A 12 V seat motor needs a cap for its lead end, to carry a bearing, the brush gear and the wiring. Zero is the housing's end face on the shaft's axis, outward positive; sizes in mm.

- Housing inside: radius 18, flats at Y = ±15, corners of radius 6.
- Bush: 12 ball, centre at 5. Its spring plate, 0.5 thick and 19 across with flats at X = ±8.3, lies against a face at 2.4 and has 1.8 holes at (±6.5, ±3.9).
- Cable ferrule: 9 x 10, on the axis; the shaft ends at 10.
- Bracket at 21, with 4 mm thread-forming screws at (0, ±13), 15 deep.
- Tie bolts: 3, heads 5.2, at (17.5, 14.3) and (-17.5, -14.3).
- Brush holder: 1.5 plate with its face at -7.2, 2.2 holes at (11.2, -11) and (-11.2, 11). Its channels need a lid at -2.
- Terminals 1 x 3.6 at (9.3, ±5.5); chokes 3 x 18 at (15.7, ±3.2).
- Two 1.7 wires leave toward -X; a tug must stop here.
- Push-on washer: 4 x 11.5, on a post at (-13.3, -4.3); it shuts the wires in.
- Torque 0.53 Nm; dry cabin; 200,000 a year.

So many seats in one piece call for moulding, and PA6-GF30 is stiff enough for the bearing and the screws. Everything is drawn along the shaft's axis, so the pockets stay open at the outer end. The dry cabin allows that.

A 2 mm plate enters the housing with 0.15 mm of play. Its out-of-round outline takes the torque, and its face closes the brush channels. The hub holds the bush in a ball seat, and four studs are hot-staked over the spring plate. Two pillars reach down to the brush holder, and their 2 mm pegs are staked as well.

The spigot's bore is 9.4 mm at the mouth and still about 9.2 mm at its floor. The bosses are 21 mm tall with holes 18.5 mm deep.

Towers 13 mm high grip the terminals. The wires run through a comb whose two slots are 1.5 mm wide, so each 1.7 mm wire is pinched before it leaves. The bolt heads sit at 7.5 mm in pockets open to the side; the walls beside them are thin.

The part in FreeCAD (millimetres):

```python
"""Brush cap."""

import FreeCAD as App
import Part
from FreeCAD import Vector
from math import acos, atan2, cos, degrees, hypot, pi, radians, sin, sqrt, tan

DRAFT = 0.6
RADIUS = 20
FLAT = 17
CORNER = 8
SHEET = 2
CAP_H, CAP_WALL, CAP_PLATE, CAP_PLAY = 10, 1.5, 2, 0.15
VALLEY_X, VALLEY_Y, LOBE_R = 4.5, 9.6, 2.8
BOSSES, BOSS_D, BOSS_H, BOSS_MOUTH = [(0, 13), (0, -13)], 8.5, 21, 4.2
BOSS_PILOT, MOUTH_DEPTH, BOSS_FLOOR = 3.5, 2, 2.5  # for the 4 mm thread-forming screws of the cable plate
SPIGOT_D, SPIGOT_BORE = 12.2, 9.4  # takes the 9 mm ferrule of a flexible seat drive cable
BOLT_X, BOLT_Y, EAR_X, EAR_Y = 17.5, 14.3, 20.5, 18
SPIGOT_FLOOR, SHAFT_HOLE, HUB_R, BUSH_Z, RETAINER_Z = 10.5, 7, 10.9, 5, 2.4
POCKET_H, GUARD_H, PEDESTAL_H, HEAD_SEAT = 20, 17.3, 13.2, 7.5
POST_X, POST_Y, POST_D, GUARD_Y, FIN_W, FIN_STEP = -13.3, 4.3, 4.4, (-7.5, 3.7), 8, 12.5
LEDGE = [(10, 15.7), (11.4, 15.7), (12, 17.6)]  # between the upper ear and the tall pocket
CHOKE_X = 15.7
CHOKE_Y = 3.2
CHOKE_D = 3
CHOKE_L = 18
CHOKE_WIRE = 0.7
COIL_R = (CHOKE_D + CHOKE_WIRE) / 2
TAG_X = 9.3
TAG_Y = 5.5
TAG_Z = 8
TAG_W = 3.6
TAG_T = 1
TOWER_H = 13
COMB_L, COMB_WAY, COMB_SLOTS, COMB_SLOT_W = 8.2, Vector(1, -1, 0).normalize(), (3, 5.5), 1.5  # grips the wires
PEGS, PEG_D, SPREAD = [(11.2, -11), (-11.2, 11)], 2, 1.8
BOLT_D = 3
HEAD_D = 5.2
BUSH_BALL = 12
BUSH_BAND = 12
BAND_L = 3.6
RETAINER_D, RETAINER_W, RETAINER_T = 19, 16.6, 0.5
STUDS = [(x, y) for x in (6.5, -6.5) for y in (3.9, -3.9)]
STUD_D = 1.6
BRUSH_H = 5
BRUSH_PLAY = 0.1
HOLDER_T = 1.5
HOLDER_Z = -CAP_PLATE - BRUSH_H - 2 * BRUSH_PLAY
WIRE_D = 1.7
LEAD_Z = 15

ORIGIN = Vector(0, 0, 0)
UP = Vector(0, 0, 1)


def drafted(outline, z, height, draft=0):
    """A solid that narrows upwards, on an outline drawn tight round circles (x, y, radius), counterclockwise."""
    inset = height * tan(radians(draft))
    # direction of the outward normal of each straight side
    ways = [
        atan2(y2 - y1, x2 - x1) - acos(round((r1 - r2) / hypot(x2 - x1, y2 - y1), 12))
        for (x1, y1, r1), (x2, y2, r2) in zip(outline, outline[1:] + outline[:1])
    ]
    faces, low, high = [], [], []
    for i, (x, y, r) in enumerate(outline):
        way = ways[i - 1]
        turn = (ways[i] - way + pi / 2) % (2 * pi) - pi / 2
        rounded = (2 * r - inset) * turn > 0
        steps = (0, 0.5, 1) if rounded else (0.5, 0.5, 0.5)
        stretch = 1 if rounded else 1 / cos(turn / 2)
        for corners, level, radius in ((low, z, r), (high, z + height, r - inset)):
            reach = radius * stretch
            corners.append(
                [Vector(x + reach * cos(way + s * turn), y + reach * sin(way + s * turn), level) for s in steps]
            )
        if rounded:
            line = Part.LineSegment(low[-1][0], high[-1][0]).toShape()
            faces.append(line.revolve(Vector(x, y, z), UP, degrees(turn)))
    for i in range(len(outline)):
        a, b, c, d = low[i - 1][2], low[i][0], high[i][0], high[i - 1][2]
        if a.distanceToPoint(b) > 1e-6:
            faces.append(Part.Face(Part.makePolygon([a, b, c, d, a])))
    for corners in (low, high):
        edges = []
        for i, (start, middle, end) in enumerate(corners):
            last = corners[i - 1][2]
            if last.distanceToPoint(start) > 1e-6:
                edges.append(Part.LineSegment(last, start).toShape())
            if start.distanceToPoint(end) > 1e-6:
                edges.append(Part.Arc(start, middle, end).toShape())
        faces.append(Part.Face(Part.Wire(edges)))
    return Part.Solid(Part.Shell(faces))


def drafted_round(x, y, r, z, height, draft=DRAFT):
    """A round pin or bore that narrows away from z; a negative height points down."""
    length = abs(height)
    return Part.makeCone(r, r - length * tan(radians(draft)), length, Vector(x, y, z), Vector(0, 0, height))


def rectangle(x, y, width, length, r=0):
    """Outline of a rectangle round (x, y), with rounded corners."""
    dx, dy = width / 2 - r, length / 2 - r
    return [(x - dx, y - dy, r), (x + dx, y - dy, r), (x + dx, y + dy, r), (x - dx, y + dy, r)]


def top_edges(shape):
    top = shape.BoundBox.ZMax
    return [e for e in shape.Edges if e.BoundBox.ZMin > top - 0.01]


def can_section(inset):
    """The housing's outline, a circle with two flats, so far in from its outside."""
    y = FLAT - CORNER
    x = sqrt((RADIUS - CORNER) ** 2 - y**2)
    r = CORNER - inset
    return [(0, 0, RADIUS - inset), (x, y, r), (-x, y, r), (0, 0, RADIUS - inset), (-x, -y, r), (x, -y, r)]


def cap_section(inset):
    """A cap's outline: two lobes with a valley for each boss."""
    x, y, r = VALLEY_X + 0.41 * inset, VALLEY_Y - inset, LOBE_R - inset
    rise = y - x - sqrt(2) * r
    lobe_x = (sqrt(2 * (RADIUS - LOBE_R) ** 2 - rise**2) - rise) / 2
    lobe_y = lobe_x + rise
    half = [(0, 0, RADIUS - inset), (lobe_x, lobe_y, r), (x, y, 0), (-x, y, 0), (-lobe_x, lobe_y, r)]
    return half + [(-px, -py, pr) for px, py, pr in half]


def ear_section():
    """Outline of an ear for a tie bolt; it starts well inside the lobe."""
    y = EAR_Y - LOBE_R
    valley = VALLEY_Y - VALLEY_X
    return [
        (8, -1.2, 0),
        (RADIUS - 1.2 * (EAR_X - RADIUS) / 8, -1.2, 0),
        (EAR_X, 8, 0),
        (EAR_X - LOBE_R, y, LOBE_R),
        (y - valley + sqrt(2) * LOBE_R, y, LOBE_R),
        (8, 8 + valley, 0),
    ]


def rib(a, b, height, width=1.3):
    """A drafted rib that stands on the cap's plate."""
    return drafted([(a[0], a[1], width / 2), (b[0], b[1], width / 2)], 0, height, DRAFT)


def cap_shell(height):
    """The walls of a cap, with its ears and the plate that enters the housing."""
    ear = drafted(ear_section(), 0, CAP_H, DRAFT)
    walls = drafted(cap_section(0), 0, height, DRAFT)
    walls = walls.fuse(ear).fuse(ear.rotated(ORIGIN, UP, 180))
    walls = walls.cut(drafted(cap_section(CAP_WALL), 0, height, -DRAFT))
    plate = drafted(cap_section(0), -CAP_PLATE, CAP_PLATE)
    plate = plate.fuse(Part.makeCylinder(HUB_R, CAP_PLATE, Vector(0, 0, -CAP_PLATE)))
    for x, y in BOSSES:
        plate = plate.fuse(Part.makeCylinder(BOSS_D / 2, CAP_PLATE, Vector(x, y, -CAP_PLATE)))
    plate = plate.common(drafted(can_section(SHEET + CAP_PLAY), -CAP_PLATE, CAP_PLATE))
    return walls.fuse(plate)


def boss_relief():
    """The bosses stand clear of the housing's edge, so that only the lobes bear on it."""
    y = FLAT - SHEET - CAP_PLAY + 3 / 2
    return [Part.makeBox(BOSS_D, 3, 1.5, Vector(-BOSS_D / 2, side * y - 3 / 2, 0)) for side in (1, -1)]


def cap_bosses():
    """Bearing hub, cable spigot and both screw bosses."""
    points = [(0, 0), (HUB_R, 0), (HUB_R - 0.1, RETAINER_Z + 1.1), (SPIGOT_D / 2, BUSH_Z + 4.8),
              (SPIGOT_D / 2 - 0.2, BOSS_H), (0, BOSS_H), (0, 0)]
    profile = Part.Face(Part.makePolygon([Vector(x, 0, z) for x, z in points]))
    bosses = profile.revolve(ORIGIN, UP, 360)
    for x, y in BOSSES:
        bosses = bosses.fuse(Part.makeCone(BOSS_D / 2, BOSS_D / 2 - 0.3, BOSS_H, Vector(x, y, 0)))
    bosses = bosses.makeFillet(0.3, top_edges(bosses))
    for relief in boss_relief():
        bosses = bosses.cut(relief)
    return bosses


def bearing_room():
    """Seat of the retainer, ball seat of the bush and the way for the shaft."""
    ball, band, seat = BUSH_BALL / 2, BUSH_BAND / 2 + 0.2, RETAINER_D / 2 + 0.1
    low, mid, high = [(sqrt(ball**2 - h**2), BUSH_Z + h) for h in (BAND_L / 2 + 0.3, 2.7, 3.3)]
    points = [low, (band, low[1]), (band + 0.06, RETAINER_Z), (seat, RETAINER_Z), (seat + 0.1, -CAP_PLATE), (0, -CAP_PLATE),
              (0, SPIGOT_FLOOR), (SHAFT_HOLE / 2, SPIGOT_FLOOR), (SHAFT_HOLE / 2, BUSH_Z + 4), (high[0] - 0.2, BUSH_Z + 4), high]
    lines = Part.makePolygon([Vector(x, 0, z) for x, z in points])
    arc = Part.Arc(*[Vector(x, 0, z) for x, z in (high, mid, low)]).toShape()
    room = Part.Face(Part.Wire(lines.Edges + [arc])).revolve(ORIGIN, UP, 360)
    # flats, so that the plate covers the brushes' whole guides
    return room.common(drafted(rectangle(0, 0, RETAINER_W + 0.3, 2 * RADIUS), -CAP_PLATE, BOSS_H, DRAFT))


def peg(d, length, staked):
    """A peg, pointing down, through a plate so thick; hot staking spreads its end to a head."""
    head = SPREAD * d if staked else d
    down = Vector(0, 0, -1)
    shank = Part.makeCylinder(d / 2, length, ORIGIN, down)
    end = Part.makeCylinder(head / 2, d / 2 * (SPREAD * d / head) ** 2, Vector(0, 0, -length), down)
    return shank.fuse(end)


def cap_bores(staked):
    """The bearing's room, round the studs that hold its retainer; the spigot's bore and the screw holes."""
    stud = peg(STUD_D, RETAINER_T, staked)
    bores = bearing_room()
    for x, y in STUDS:
        bores = bores.cut(stud.translated(Vector(x, y, RETAINER_Z)))
    bores = bores.fuse(drafted_round(0, 0, SPIGOT_BORE / 2, BOSS_H, SPIGOT_FLOOR - BOSS_H))
    for d, depth in ((BOSS_MOUTH, MOUTH_DEPTH), (BOSS_PILOT, BOSS_H - BOSS_FLOOR)):
        for x, y in BOSSES:
            bores = bores.fuse(drafted_round(x, y, d / 2, BOSS_H, -depth))
    for x, y in BOSSES:
        bores = bores.fuse(Part.makeCone(BOSS_MOUTH / 2 - 0.1, BOSS_MOUTH / 2 + 0.3, 0.4, Vector(x, y, BOSS_H - 0.4)))
    return bores


def side_window():
    """The notch under the guard wall."""
    return drafted(rectangle(-RADIUS, 0, 2 * CAP_WALL, 5), 0, 4.5, DRAFT)


def guard_wall():
    """Shields the lead's posts; the push-on washer is pressed down to it."""
    ring = drafted_round(0, 0, RADIUS, 0, GUARD_H).cut(drafted_round(0, 0, RADIUS - 2.4, 0, GUARD_H, -DRAFT))
    part = rectangle(-RADIUS, (GUARD_Y[0] + GUARD_Y[1]) / 2, RADIUS, GUARD_Y[1] - GUARD_Y[0])
    wall = ring.common(drafted(part, 0, GUARD_H, DRAFT))
    return wall.makeChamfer(1.2, [max(top_edges(wall), key=lambda e: e.CenterOfMass.y)])


def wire_fin():
    """Keeps a wire down against the spigot."""
    fin = drafted(rectangle(-FIN_W / 2, 0, FIN_W, CAP_WALL + 0.1), 0, POCKET_H + 0.5, DRAFT)
    fin = fin.makeChamfer(2.2, [min(top_edges(fin), key=lambda e: e.CenterOfMass.x)])
    step = drafted(rectangle(-FIN_W - 0.2 + FIN_W / 4, 0, FIN_W / 2, CAP_WALL + 0.9), 0, FIN_STEP, DRAFT)
    return fin.fuse(step)


def on_comb(r):
    """(X, Y) on the lead's comb, so far from the middle of its post."""
    return POST_X + r * COMB_WAY.x, r * COMB_WAY.y - POST_Y


staked = True  # as assembled; False gives the part as moulded, with straight pegs that pass the plates' holes

pin = peg(PEG_D, HOLDER_T, staked)
post = Part.makeCone(POST_D / 2, POST_D / 2 - 0.22, BOSS_H)
post = post.makeChamfer(0.4, top_edges(post))

p = cap_shell(POCKET_H)
# The lead's side is low, but for its guard wall
p = p.cut(drafted(rectangle(-VALLEY_X + 0.3 - RADIUS / 2, 0, RADIUS, 2 * RADIUS), CAP_H, POCKET_H, -DRAFT))
p = p.cut(drafted([(x, y, 0) for x, y in LEDGE], 0, CAP_H, -DRAFT))
p = p.fuse(guard_wall()).fuse(cap_bosses())
for side in (1, -1):
    p = p.fuse(wire_fin().translated(Vector(0, side * (VALLEY_Y - CAP_WALL / 2), 0)))
    p = p.fuse(post.translated(Vector(POST_X, side * POST_Y, 0)))
    p = p.fuse(rib((CHOKE_X + 0.6, side * 6.6), (RADIUS - 2, side * 6.6), CHOKE_L))
    p = p.fuse(drafted(rectangle(TAG_X, side * TAG_Y, TAG_T + 2.4, TAG_W + 2.4, 0.8), 0, TOWER_H, DRAFT))
p = p.fuse(rib((CHOKE_X + 0.6, 0), (RADIUS - 1, 0), CHOKE_L - 1))
p = p.fuse(rib((POST_X, POST_Y), (-7.8, 11.6), CAP_H))
p = p.fuse(rib((POST_X, POST_Y), (POST_X + 3, POST_Y + 0.6), PEDESTAL_H, 2.4))
p = p.fuse(rib((POST_X, POST_Y), (1.3 - RADIUS, 2.6), CAP_H))
# Each wire is pinched in a slot of its own; the push-on washer rests on the comb and shuts the slots, clear of the wires
p = p.fuse(rib(on_comb(0), on_comb(COMB_L), GUARD_H, 2.2))
for r in COMB_SLOTS:
    x, y = on_comb(r)
    slot = drafted(rectangle(0, 0, COMB_SLOT_W, 2.6), 0, GUARD_H, -DRAFT)
    slot = slot.rotated(ORIGIN, UP, degrees(atan2(COMB_WAY.y, COMB_WAY.x)))
    p = p.cut(slot.translated(Vector(x, y, LEAD_Z - WIRE_D / 2)))
p = p.cut(cap_bores(staked)).cut(side_window())
# Tie bolts: a clear hole, and a seat for the head that is open to the side
for side in (1, -1):
    x, y = side * BOLT_X, side * BOLT_Y
    p = p.cut(Part.makeCone(BOLT_D / 2 + 0.1, BOLT_D / 2 + 0.2, HEAD_SEAT, Vector(x, y, 0)))
    p = p.cut(drafted_round(x, y, HEAD_D / 2 + 0.1, HEAD_SEAT, POCKET_H, -DRAFT))
    opening = rectangle(side * (BOLT_X + 0.6 + 4 / 2), side * (BOLT_Y - HEAD_D / 2 + 8 / 2), 4, 8)
    p = p.cut(drafted(opening, HEAD_SEAT, POCKET_H, -DRAFT))
# Slots for the terminals and holes for the chokes' leads
for side in (1, -1):
    p = p.cut(Part.makeBox(TAG_T, TAG_W, TOWER_H, Vector(TAG_X - TAG_T / 2, side * TAG_Y - TAG_W / 2, TAG_Z)))
    p = p.cut(Part.makeCylinder(0.6, CAP_PLATE, Vector(CHOKE_X, side * (CHOKE_Y + COIL_R), -CAP_PLATE)))
# Two pillars carry the brush holder; their pegs are hot-staked on its open back
for x, y in PEGS:
    p = p.fuse(drafted_round(x, y, PEG_D / 2 + 0.7, -CAP_PLATE, HOLDER_Z + CAP_PLATE))
    p = p.fuse(pin.translated(Vector(x, y, HOLDER_Z)))

result = p.removeSplitter()
Part.show(result)
```
